- Task: closes the gaps round 21 leads where they leave a control box through its cover. The leads are plugged in first, so each must enter sideways.
- Cover: 145 x 105 mm, corners rounded 2 mm, with an open notch, 1 mm wider than the lead, from each lead to the nearest edge. The part is glued under it.
- The box's rim lies 2.8 mm below the cover and must be sealed too.
- Six hexagonal posts, 5.5 mm across flats, pass at x = −65, 0, 65 and y = ±45 from the centre.
- Leads, 7 mm: (62,−27). 6 mm: (45,42), (−35,−41), (−16,−42). 5 mm: (−51,−41). 4.5 mm: (62,7), (62,20).
- Leads, 4 mm: (62,−8), (62,33), (26,42), (13,42), (−13,41), (−25,41), (−38,42), (−53,41), (−62,28), (−62,13), (−62,−3), (−62,−20).
- Second leads in two of the notches: 3 mm at (65.5,−8), 4 mm at (−51,−45.5).
- Drips and dust, no pressure. 300 a year.

A sheet that gives way can seal both the rim and the leads, so this is closed-cell foam, laser-cut without a tool of its own; only the slits need a knife, for the reason below.

- **Thickness:** 4 mm in a gap of 2.8 mm is squeezed by 1.2 mm, or 30%, along the rim. Only across the cover's 19 notches, 5 to 8 mm wide, does nothing press on it from above; there the foam on both sides holds it down.
- **Lead holes:** each is three quarters of its lead's diameter, so the foam grips the jacket: 5.25 mm for the 7 mm lead, 3 mm for a 4 mm one.
- **Slits:** a knife cut runs from each hole to the nearest edge, in line with the cover's notch. The lead is pushed in sideways, and the foam closes behind it, for the knife takes none away. A slit 0.6 mm wide would stay open, as inside the rim nothing presses its sides together. The program draws the cuts 0.02 mm wide, only to show their line; the laser leaves them out.
- **Second leads:** these two have holes of their own along the slits, 2.25 mm at (65.5,−8) and 3 mm at (−51,−45.5). Without them they would wedge the slits open to 3 and 4 mm. Only 0.9 and 1.1 mm of foam is left between these holes and those of the first leads, but the leads are flexible and make room for it.
- **Posts:** 7 mm holes clear the posts' corners, which measure 6.4 mm, so the foam doesn't hold the cover off its posts.
- **Outline:** the same as the cover's, so the edges serve as a guide when it is glued.

CAD program (CadQuery, mm):

```python
"""Lead seal."""

import math
import cadquery as cq

BOARD = (140, 100)
BOARD_HOLES = [(x, y) for x in (-65, 0, 65) for y in (-45, 45)]
STEER_LEAD = 4.5
BOARD_PORTS = {"supply": (62, -27), "tail": (62, -8), "right steering": (62, 7), "left steering": (62, 20), "lamp": (62, 33), "lift": (45, 42), "left light": (26, 42), "right light": (13, 42),
               "left brake": (-13, 41), "right brake": (-25, 41), "coil": (-38, 42), "fuse box": (-53, 41), "left pack": (-62, 28), "right pack": (-62, 13), "left drive": (-62, -3), "right drive": (-62, -20),
               "deck": (-51, -41), "receiver": (-35, -41), "stop": (-16, -42)}
BOARD_LEADS = dict.fromkeys(BOARD_PORTS, 4) | {"supply": 7, "lift": 6, "stop": 6, "receiver": 6, "deck": 5, "left steering": STEER_LEAD, "right steering": STEER_LEAD}
SECOND_LEADS = {(65.5, -8): 3, (-51, -45.5): 4}  # they share the notches of "tail" and "deck"
COVER = (BOARD[0] + 5, BOARD[1] + 5)
COVER_T = 2
FOAM_T = 4


def lead_way(name, seat, throat):
    """A notch from a lead to the nearest edge of the cover."""
    x, y = BOARD_PORTS[name]
    way = (0 if x > 0 else 180) if COVER[0] / 2 - abs(x) < COVER[1] / 2 - abs(y) else math.copysign(90, y)
    return (
        cq.Workplane("XY")
        .circle(seat / 2)
        .extrude(FOAM_T)
        .union(cq.Workplane("XY").box(20, throat, FOAM_T, centered=(False, True, False)))
        .rotate((0, 0, 0), (0, 0, 1), way)
        .translate((x, y, 0))
    )


seal = cq.Workplane("XY").box(*COVER, FOAM_T, centered=(True, True, False)).edges("|Z").fillet(COVER_T)
for name, d in BOARD_LEADS.items():
    seal = seal.cut(lead_way(name, 0.75 * d, 0.02))  # the slits are knife cuts, drawn as hairlines
seal = seal.cut(cq.Workplane("XY").pushPoints(BOARD_HOLES).circle(7 / 2).extrude(FOAM_T))
for spot, d in SECOND_LEADS.items():
    seal = seal.cut(cq.Workplane("XY").center(*spot).circle(0.75 * d / 2).extrude(FOAM_T))

result = seal
```
